Needed 40 times a year: the line that takes 5 g/s of liquid CO2 at about 60 bar from a dryer's fill solenoid to its metering valve, and is to hold 207 bar. Its twin-ferrule sockets for 3.2 mm tube are 12 mm deep and open downward; from the floor of the solenoid's socket, the valve's is 98 mm right, 499 mm to the front and 24 mm up. Tubes cross above with undersides 28.6 mm below that datum and one crosses beneath with its top 43.4 mm below, while near the far end condenser pipes stand upright 474 mm in front, at 40 and 70 mm to the right, with nuts up to 16.2 mm across.

Half a metre of tube has to thread a gap 14.8 mm high between others. I lay it 33 mm below the datum, 2.8 mm under the tubes above and 8.8 mm over the one beneath.

It runs straight forward for 454 mm, turns right behind the condenser's pipes, and comes forward again on their far side to rise into the valve. This keeps it at least 10 mm from their nuts. Four square bends are enough, all on a 9.5 mm radius.

Pressure loss could make the liquid boil before the needle, so I checked the 1.8 mm bore. At 2.5 m/s over 671 mm it loses about 0.025 x 671 / 1.8 x 800 x 2.5² / 2 = 23 kPa, or 0.2 bar of 60.

The 0.7 mm wall carries 20.7 x 3.2 / (2 x 0.7) = 47 MPa at 207 bar. Annealed 316L yields near 200 MPa, bends cold and lets the ferrules bite. The upturned ends slide into both fittings together from below.

CAD program (build123d, mm):

```python
"""Fill tube."""

import math
from build123d import *

UP, DOWN, LEFT, RIGHT, FRONT, REAR = (0, 0, 1), (0, 0, -1), (-1, 0, 0), (1, 0, 0), (0, -1, 0), (0, 1, 0)
ORIGIN = (0, 0, 0)
SIDES = (-1, 1)


def at(origin, z=UP, x=None):
    """The place of a piece whose own z and x point along z and x."""
    return Location(Plane(origin, x_dir=x, z_dir=z))


def polar(radius, angle, z=0):
    return (radius * math.cos(math.radians(angle)), radius * math.sin(math.radians(angle)), z)


def radial(radius, angle, z):
    """A place on an upright cylinder: z outward, x downward."""
    return at(polar(radius, angle, z), polar(1, angle), DOWN)


def point(place, x=0, y=0, z=0):
    return tuple(round(v, 4) for v in (place * Pos(x, y, z)).position)


FRAME_X = 203
PANEL_T = 2
HOOD_Y = 370
HOOD_T = 12
DECK_Z = 927
SLOPE, FOOT_Y = 34, -8
SERVICE_Z, INLET_Y, COOL_EXHAUST_Y, VENT_EXHAUST_Y = 855, 52, 204, 298
SAFETY_X, SAFETY_Z = (-168, 105, 140), 902  # rear outlets of the bursting disc, the relief valve and the condenser's relief
DECK_Y = -190
DECK_T = 5
DECK = Pos(0, DECK_Y, DECK_Z)
METERING_X, METERING_PITCH = 158, 95
METERING_OUTLET_Z = -27
METERING_BODY = 30
METERING_INLET_Z = -56
METERING = [DECK * at((METERING_X, k * METERING_PITCH, -DECK_T), UP, LEFT) for k in (-1, 0, 1)]  # fill, bleed, purge
CONSOLE = Pos(0, FOOT_Y, DECK_Z) * Rot(SLOPE, 0, 0)
GAUGE_X = 131
GAUGE_Y = 121
GAUGE_DEPTH = 30
GAUGE_STEM = 24
BEZEL_GAP = 1.3
GAUGES = [CONSOLE * Pos(x * GAUGE_X, GAUGE_Y, BEZEL_GAP) for x in SIDES]
CHAMBER_X = -38
CHAMBER_H = 76
CHAMBER = DECK * Pos(CHAMBER_X, 0)
OUTLET_X = 21
PORT_Z = -19
PORT_FACE = 87
FILL_ANGLE = 300
DISC_ANGLE = 136
RELIEF_ANGLE = 46
FILL_FACE, FILL_SWIRL = 85, 20  # the inlet is slanted, so that the liquid circles the holder
FILL_PORT = at(polar(FILL_FACE, FILL_ANGLE, PORT_Z), polar(1, FILL_ANGLE + FILL_SWIRL), DOWN)
CHILL_X = 34
CHILL_Z = -62
CHILL_FACE = 72
ADAPTER_L = 20  # brings the passage's elbows out to where they can turn
UNDERSIDE = CHAMBER * Pos(0, 0, -CHAMBER_H)
DISC, RELIEF = [CHAMBER * radial(PORT_FACE, angle, PORT_Z) for angle in (DISC_ANGLE, RELIEF_ANGLE)]
DISC_L = 40
TUBE_D, BIG_TUBE_D = 3.2, 6  # 1/8 inch and 6 mm tube
TUBE_WALL, TUBE_BEND = {TUBE_D: 0.7, BIG_TUBE_D: 1}, {TUBE_D: 9.5, BIG_TUBE_D: 15}
SOCKET = {TUBE_D: 12, BIG_TUBE_D: 15}
SOCKET_FLOOR = 10
ELBOW_REACH = 18
INLINE_L, TEE_L, TEE_BRANCH, STUB_L = 36, 30, 14, 23
RELIEF_L = 54
VALVE_RAIL_Y = 250
VALVE_RAIL_Z = 852
SOLENOID_X = (-112, 60, CHAMBER_X - OUTLET_X, CHAMBER_X + OUTLET_X)  # cool, fill, bleed, purge
SOLENOID_L = 36
SOLENOID_PORT_Z = 12
SOLENOIDS = [Pos(x, VALVE_RAIL_Y, VALVE_RAIL_Z) for x in SOLENOID_X]
PORT_PLATE_X = 180
INLET_BARREL = 8  # the filter's bulkhead reaches this far behind the port plate
CONDENSER_H = 182
CONDENSER_Z = 570
CONDENSER_TOP_H = 12
CONDENSER_BOTTOM_H = 33
SUMP_SEAT = 8
COUPLING_L = 16
COUPLING_PROUD = 6
CONDENSER_X, CONDENSER_Y = 118, -274
CONDENSER = Pos(CONDENSER_X, CONDENSER_Y, CONDENSER_Z)
CONDENSER_LID = CONDENSER * Pos(0, 0, CONDENSER_H + CONDENSER_TOP_H)
CONDENSER_INLETS, CONDENSER_SAFETY, CONDENSER_VENT = ((-18, 14), (-2, -24)), (12, 14), (42, 0)  # bleed and purge come in
DRAIN_Y = -222
DRAIN_VALVE_Z = 474
DRAIN_BODY = 32
DRAIN_VALVE = at((FRAME_X - PANEL_T, DRAIN_Y, DRAIN_VALVE_Z), RIGHT, DOWN)
FILL_ELBOW = CHAMBER * FILL_PORT
STUBS = [DISC * Pos(0, 0, DISC_L), RELIEF * Pos(0, 0, RELIEF_L)]
UNIONS = [place * Pos(0, 0, STUB_L) for place in STUBS]  # they pull off their stubs without turning, and disc holder and relief valve then unscrew under the deck
CHILL_INLET, CHILL_OUTLET = [CHAMBER * at((s * CHILL_X, CHILL_FACE, CHILL_Z), REAR, DOWN) for s in SIDES]
CHILL_ELBOWS = [place * Pos(0, 0, ADAPTER_L) for place in (CHILL_INLET, CHILL_OUTLET)]
FLOOR_OUTLETS = [UNDERSIDE * at((s * OUTLET_X, 0, 0), DOWN) for s in SIDES]
METERING_OUTLETS = [place * at((METERING_BODY / 2, 0, METERING_OUTLET_Z), RIGHT, DOWN) for place in METERING]
GAUGE_TEE = METERING_OUTLETS[0] * Pos(0, 0, INLINE_L)  # behind the fill's check valve, where only clean CO2 enters the gauge's tube
METERING_ELBOWS = [GAUGE_TEE * Pos(0, 0, TEE_L), METERING_OUTLETS[1] * Pos(0, 0, INLINE_L)]
SOLENOID_OUTLETS = [place * at((0, -SOLENOID_L / 2, SOLENOID_PORT_Z), FRONT, DOWN) for place in SOLENOIDS]
CHECKS = [*METERING_OUTLETS[:2], SOLENOID_OUTLETS[3]]  # the purge's lies ahead of its needle, where the CO2 is still liquid
SOLENOID_ELBOWS = [*SOLENOID_OUTLETS[:3], CHECKS[2] * Pos(0, 0, INLINE_L)]
SOLENOID_INLETS = [place * at((0, SOLENOID_L / 2, SOLENOID_PORT_Z), REAR, DOWN) for place in SOLENOIDS]
SOLENOID_FEEDS = [place * Pos(0, 0, z) for place, z in zip(SOLENOID_INLETS, (0, TEE_L, INLINE_L, INLINE_L))]
BULKHEADS = [at((PORT_PLATE_X, y, SERVICE_Z), LEFT, DOWN) for y in (INLET_Y, COOL_EXHAUST_Y, VENT_EXHAUST_Y)]
INLET_ELBOW = BULKHEADS[0] * Pos(0, 0, INLET_BARREL)
SAFETY_OUTLETS = [at((x, HOOD_Y - HOOD_T, SAFETY_Z), FRONT, DOWN) for x in SAFETY_X]
COUPLINGS = [
    *[CONDENSER_LID * Pos(*xy, COUPLING_PROUD) for xy in (*CONDENSER_INLETS, CONDENSER_SAFETY, CONDENSER_VENT)],
    CONDENSER * at((0, 0, SUMP_SEAT - CONDENSER_BOTTOM_H - COUPLING_L), DOWN),
]
CONDENSER_RELIEF = COUPLINGS[2]
CONDENSER_PORTS = [*COUPLINGS[:2], CONDENSER_RELIEF * Pos(0, 0, INLINE_L)]
SUMP_PORTS = [COUPLINGS[4], DRAIN_VALVE * at((0, 0, -DRAIN_BODY), DOWN)]


def socket(place, reach=ELBOW_REACH):
    """The floor of an elbow's tube socket."""
    return point(place, SOCKET_FLOOR, 0, reach)


def tube_run(start, end, z, *turns):
    """Corners of a tube that leaves both sockets upright and runs at height z; each turn gives the new x or y."""
    corners = [start, (start[0], start[1], z)]
    for axis, value in turns:
        x, y, _ = corners[-1]
        corners.append((value, y, z) if axis == "x" else (x, value, z))
    return [*corners, (end[0], end[1], z), end]


LEVEL = (858, 847, 836, 827, 821, 815, 809)
FEED, LEAVE, CHILL, METERED, SAFETY = ([socket(p) for p in places] for places in (SOLENOID_FEEDS, SOLENOID_ELBOWS, CHILL_ELBOWS, METERING_ELBOWS, SAFETY_OUTLETS))
NEEDLE = [point(place, z=METERING_INLET_Z + SOCKET[TUBE_D]) for place in METERING]
FLOOR, TRAP, SUMP = ([point(p, z=SOCKET_FLOOR) for p in places] for places in (FLOOR_OUTLETS, CONDENSER_PORTS, SUMP_PORTS))
SUPPLY_TEE = socket(SOLENOID_INLETS[1], TEE_BRANCH)
GAUGE_SOCKET, GAUGE_KNEE = [point(GAUGES[0], z=-GAUGE_DEPTH - GAUGE_STEM + z) for z in (SOCKET[TUBE_D], -16)]
GAUGE_BRANCH, GAUGE_LANE_X = socket(GAUGE_TEE, TEE_BRANCH), 40
TUBES = {
    "Condenser relief tube": tube_run(TRAP[2], SAFETY[2], LEVEL[0]),
    "Chamber fill tube": tube_run(METERED[0], socket(FILL_ELBOW), LEVEL[0]),
    "Bleed exhaust tube": tube_run(METERED[1], TRAP[0], LEVEL[1]),
    "Purge exhaust tube": [*[point(METERING_OUTLETS[2], z=z) for z in (SOCKET_FLOOR, 46)], (*TRAP[1][:2], LEVEL[3]), TRAP[1]],  # dry ice from the needle falls to the condenser past no valve or elbow
    "Relief tube": tube_run(socket(UNIONS[1], SOCKET_FLOOR), SAFETY[1], LEVEL[2]),
    "Disc tube": tube_run(socket(UNIONS[0], SOCKET_FLOOR), SAFETY[0], LEVEL[2]),
    "Gauge tube": [GAUGE_BRANCH, *[(*xy, LEVEL[2]) for xy in (GAUGE_BRANCH[:2], (GAUGE_LANE_X, GAUGE_KNEE[1]), GAUGE_KNEE[:2])], GAUGE_KNEE, GAUGE_SOCKET],
    "Purge tube": tube_run(LEAVE[3], NEEDLE[2], LEVEL[3], ("x", 140), ("y", -20)),
    "Bleed tube": tube_run(LEAVE[2], NEEDLE[1], LEVEL[3], ("y", 150), ("x", 130), ("y", NEEDLE[1][1])),
    "Link tube": tube_run(FEED[1], FEED[0], LEVEL[3], ("x", FEED[0][0])),
    "Fill tube": tube_run(LEAVE[1], NEEDLE[0], LEVEL[4], ("y", -240), ("x", METERING_X)),
    "Cool tube": tube_run(LEAVE[0], CHILL[0], LEVEL[4], ("y", -30), ("x", CHILL[0][0])),
    "Supply tube": tube_run(socket(INLET_ELBOW), SUPPLY_TEE, LEVEL[5], ("x", 110), ("y", SUPPLY_TEE[1])),
    "Bleed feed tube": tube_run(FLOOR[0], FEED[2], LEVEL[6]),
    "Purge feed tube": tube_run(FLOOR[1], FEED[3], LEVEL[6]),
    "Cool exhaust tube": tube_run(CHILL[1], socket(BULKHEADS[1]), LEVEL[6], ("y", COOL_EXHAUST_Y)),
    "Sump tube": [SUMP[0], (CONDENSER_X, CONDENSER_Y, DRAIN_VALVE_Z), (CONDENSER_X, DRAIN_Y, DRAIN_VALVE_Z), SUMP[1]],
}
BIG_TUBES = ("Condenser relief tube", "Bleed exhaust tube", "Purge exhaust tube", "Relief tube", "Disc tube", "Sump tube")
TUBE_SIZE = {name: BIG_TUBE_D if name in BIG_TUBES else TUBE_D for name in TUBES}


def pipe(corners, d, inside, radius):
    """A bent tube or hose, its origin at the first corner."""
    corners = [Vector(corner) - Vector(corners[0]) for corner in corners]
    with BuildPart() as part:
        with BuildLine() as path:
            FilletPolyline(*corners, radius=radius)
        with BuildSketch(Plane(ORIGIN, z_dir=corners[1])):
            Circle(d / 2)
            Circle(inside / 2, mode=Mode.SUBTRACT)
        sweep(path=path.wire())
    return part.part


name = "Fill tube"

d = TUBE_SIZE[name]

result = pipe(TUBES[name], d, d - 2 * TUBE_WALL[d], TUBE_BEND[d])
```
